Housing for a torque-measuring module in a nutrunner; 600 a year. z runs rearward from its front face, heights from the shaft axis.

It fills 57 mm between two steel neighbours and passes on 150 N m. Each neighbour has M8 threads at least 15 deep at x ±17.9, height 22.1, and 5 mm dowels standing out 6 at x ±20, height 9.5.

Inside: 32 mm bearings at z −2 to 5 and 36 to 43. Between them a 32 mm coil slides in from the rear; its 3 mm outlet stands at x 4.5, z 20.5. Behind the rear bearing a 31.98 ring fills the bore from z 43 and stands out 2.8. This ring and the front bearing's proud 2 mm are the pilots that centre the two neighbours.

A 28 × 18 board sits above. Cable ports at height 42.3 open at z −21 (M8 × 1 plug, 10.3 head) and z 28 (10.45 spigot with an 8 × 1 O-ring). In every second housing the front port instead takes an M8 × 1 bush, with such a spigot and O-ring on its 0.5 collar, and the rear port a 10.3 gasket, 2.4 thick.

Room: 50 wide, up to height 55, flanks closing at 60° on a 35 mm round below. The front neighbour's crown has radius 36. Expect oil splashes.

The bearings need a 32.01 bore and the room below is 35 round, so 1.5 mm of wall is all there is. As a closed tube it sees 150 N m / (2 × 881 mm² × 1.5 mm) = 57 MPa, which 42CrMo4 carries easily. It is milled from solid and blackened.

The screws cannot pass outside the body, so a pocket in each side takes two heads, facing each other. Lugs 7 thick remain at the ends, and M8 × 20 screws reach 13 into the neighbours. The pocket's inner corner also leaves 1.5 to the bore.

The board's box is one piece with the crown. It reaches 21 forward over the neighbour with 0.3 clearance. Its room is 19 wide, with a raised strip for the board and four M2 threads for a lid.

A slot along the bore guides the coil's outlet to its place under a 4.8 hole, through which the lead's plug reaches the board. Dowel holes have 0.2 play, so that they only clock the joint.

The model, in CadQuery:

```python
"""Transducer housing."""

import cadquery as cq
from math import cos, radians, sin, sqrt, tan


def polar(r, angle):
    return r * cos(radians(angle)), r * sin(radians(angle))


def point(d):
    """The length of a drill's point."""
    return d / 2 / tan(radians(DRILL_POINT / 2))


def pair(x, y, z):
    return [(-x, y, z), (x, y, z)]


REAR = (0, 0, 1)
FRONT = (0, 0, -1)
DOWN = (0, -1, 0)
PITCH = {2: 0.4, 2.5: 0.45, 3: 0.5, 4: 0.7, 6: 1, 8: 1.25}
DRILL_POINT = 140


def holes(points, way, d, depth, kind="drill", pitch=0, eased=False):
    """Cutters for equal holes, entered at points along a way. kind: drill, flat, bore or tap; eased: with a lead-in.

    A thread stands at its major diameter, and a bored seat or an eased hole has a lead-in.
    """
    core, deep = d, depth
    wall = [(d, 0), (d, depth)]
    if kind == "bore" or eased:
        wall[:1] = [(d + 0.6, 0), (d, 0.3)]
    if kind == "tap":
        lead = pitch or PITCH[d]
        core, deep = round(d - lead, 1 if d > 3 else 2), depth + 1.6 * lead
        wall += [(core, depth), (core, deep)]
    if kind in ("tap", "drill"):
        wall.append((0.1, deep + point(core - 0.1)))
    profile = [(0, 0), *((w / 2, z) for w, z in wall), (0, wall[-1][1])]
    cutter = cq.Workplane("XZ").polyline(profile).close().revolve(360, (0, 0), (0, 1)).val()
    return cq.Compound.makeCompound(
        [cutter.moved(cq.Plane(origin=mouth, normal=way).location) for mouth in points]
    )


K5 = 0.01  # a ball bearing's shaft, and its housing's bore, stand so much over their size
FINE = 1  # pitch of the large threads
TRANSDUCER_L = 57
WIDTH = 50
KEEL_R = 17.5
FLANK_ANGLE = 30
KEEL_CROWN = 36
HALF = WIDTH / 2
LOW_DECK = KEEL_CROWN + 0.3
B6804 = (20, 32, 7)
BOLT_R, BOLT_ANGLE = 28.5, 39
BOLT_Y, BOLT_X = polar(BOLT_R, BOLT_ANGLE)
DOWEL_AT, DOWEL_D, DOWEL_L, DOWEL_PLAY = (20, 9.5), 5, 12, 0.2  # the pilot alone centres a joint; two dowels with play clock it and back up its friction
MODULE_BORE = B6804[1]


def dowel_holes(z, way):
    return holes(pair(*DOWEL_AT, z), way, DOWEL_D + DOWEL_PLAY, DOWEL_L / 2 + 0.5, eased=True)


LUG_T = 7
BOX_W = 22.5
BOX_BLEND = 2.1  # what the ball mill leaves between box and crown
POCKET_X = BOX_W / 2
POCKET_FLOOR, POCKET_R = 13.4, 2.5
BOX_Z, BOX_L, BOX_TOP, BOX_FLOOR, BOX_END = -21, 49, 48.5, 38, 5
BOX_ROOM_W = 19
LID_SCREW_X, LID_SCREW_IN = 9, 2.5
PORT_H = 42.3
PORT_D = 8
PORT_SEAT_D = 10.6
PORT_SEAT_DEPTH = 1.8
BUSH_COLLAR_T = 0.5
FRONT_SEAT_DEPTH = PORT_SEAT_DEPTH + BUSH_COLLAR_T
CARD_Z = BOX_Z + BOX_L / 2
CARD_SCREW_X, CARD_SCREW_Z, BOSS_D, BOSS_H = 6, CARD_Z, 5, 1
TRANSDUCER_BORE = holes([(0, 0, TRANSDUCER_L)], FRONT, MODULE_BORE + K5, TRANSDUCER_L, "bore")
TRANSDUCER_FRONT = [
    holes(pair(BOLT_X, BOLT_Y, 0), REAR, 9, LUG_T + 0.5),
    dowel_holes(0, REAR),
    holes([(0, PORT_H, BOX_Z)], REAR, PORT_SEAT_D, FRONT_SEAT_DEPTH, "flat"),
    holes([(0, PORT_H, BOX_Z)], REAR, PORT_D, BOX_END + 2.2, "tap", FINE),
]
TRANSDUCER_REAR = [
    holes(pair(BOLT_X, BOLT_Y, TRANSDUCER_L), FRONT, 9, LUG_T + 0.5),
    dowel_holes(TRANSDUCER_L, FRONT),
    holes([(0, PORT_H, BOX_Z + BOX_L)], FRONT, PORT_SEAT_D, PORT_SEAT_DEPTH, "flat"),
    holes([(0, PORT_H, BOX_Z + BOX_L)], FRONT, PORT_D, BOX_END + 0.5),
]
LID_SCREWS = holes(
    [p for z in (BOX_Z + LID_SCREW_IN, BOX_Z + BOX_L - LID_SCREW_IN) for p in pair(LID_SCREW_X, BOX_TOP, z)],
    DOWN, 2, 5.7, "tap",
)
CARD_SCREWS = holes(pair(CARD_SCREW_X, BOX_FLOOR + BOSS_H, CARD_SCREW_Z), DOWN, 2, 4, "tap")
COIL_X, COIL_Z, COIL_KEY_D, COIL_KEY_L = 4.5, 20.5, 3, 5
COIL_Y = sqrt((MODULE_BORE / 2) ** 2 - COIL_X ** 2)
COIL_HOLE = holes([(COIL_X, BOX_FLOOR, COIL_Z)], DOWN, 4.8, 24)
COIL_SLOT = holes(
    [(COIL_X, COIL_Y, TRANSDUCER_L)], FRONT, COIL_KEY_D + 0.4, TRANSDUCER_L - COIL_Z + COIL_KEY_L / 2, "flat"
)


def keel(length):
    """The body: round below, with flanks that close at 60 degrees, and a crown above."""
    x, y = polar(KEEL_R, -FLANK_ANGLE)
    knee, shoulder = y + (HALF - x) / tan(radians(FLANK_ANGLE)), sqrt(KEEL_CROWN ** 2 - HALF ** 2)
    return (
        cq.Workplane("XY")
        .moveTo(-x, y)
        .threePointArc((0, -KEEL_R), (x, y))
        .lineTo(HALF, knee)
        .lineTo(HALF, shoulder)
        .threePointArc((0, KEEL_CROWN), (-HALF, shoulder))
        .lineTo(-HALF, knee)
        .close()
        .extrude(length)
    )


def box_block(start, end):
    return (
        cq.Workplane("XY")
        .box(BOX_W, BOX_TOP - BOLT_R, end - start, centered=(True, False, False))
        .translate((0, BOLT_R, start))
    )


def boxed_keel(length):
    """The keel with the box on its crown."""
    return (
        keel(length)
        .union(box_block(0, length))
        .edges("|Z")
        .filter(lambda e: BOLT_R < e.Center().y < BOX_FLOOR)
        .fillet(BOX_BLEND)
    )


# The box stands on the crown and reaches forward over the front neighbour.
front_box = box_block(BOX_Z, 0).cut(
    cq.Workplane("XY", origin=(0, 0, BOX_Z)).circle(LOW_DECK).extrude(-BOX_Z)
)
housing = keel(TRANSDUCER_L).union(boxed_keel(BOX_Z + BOX_L)).union(front_box)

# A pocket in each side takes the heads of two screws.
side_pocket = (
    cq.Workplane("XY")
    .box(HALF, BOX_TOP, TRANSDUCER_L - 2 * LUG_T, centered=False)
    .edges("|X")
    .fillet(POCKET_R)
    .translate((POCKET_X, POCKET_FLOOR, LUG_T))
)
housing = housing.cut(side_pocket).cut(side_pocket.mirror("YZ"))

box_room = (
    cq.Workplane("XY")
    .box(BOX_ROOM_W, BOX_TOP - BOX_FLOOR, BOX_L - 2 * BOX_END, centered=(True, False, False))
    .edges("|Y")
    .fillet(1.7)
    .translate((0, BOX_FLOOR, BOX_Z + BOX_END))
)
boss = (
    cq.Workplane("XY")
    .box(BOX_ROOM_W, BOSS_H, BOSS_D, centered=(True, False, True))
    .translate((0, BOX_FLOOR, CARD_SCREW_Z))
)
housing = housing.cut(box_room).union(boss)

for cutters in (TRANSDUCER_BORE, *TRANSDUCER_FRONT, *TRANSDUCER_REAR, LID_SCREWS, CARD_SCREWS, COIL_HOLE, COIL_SLOT):
    housing = housing.cut(cutters)

result = housing
```
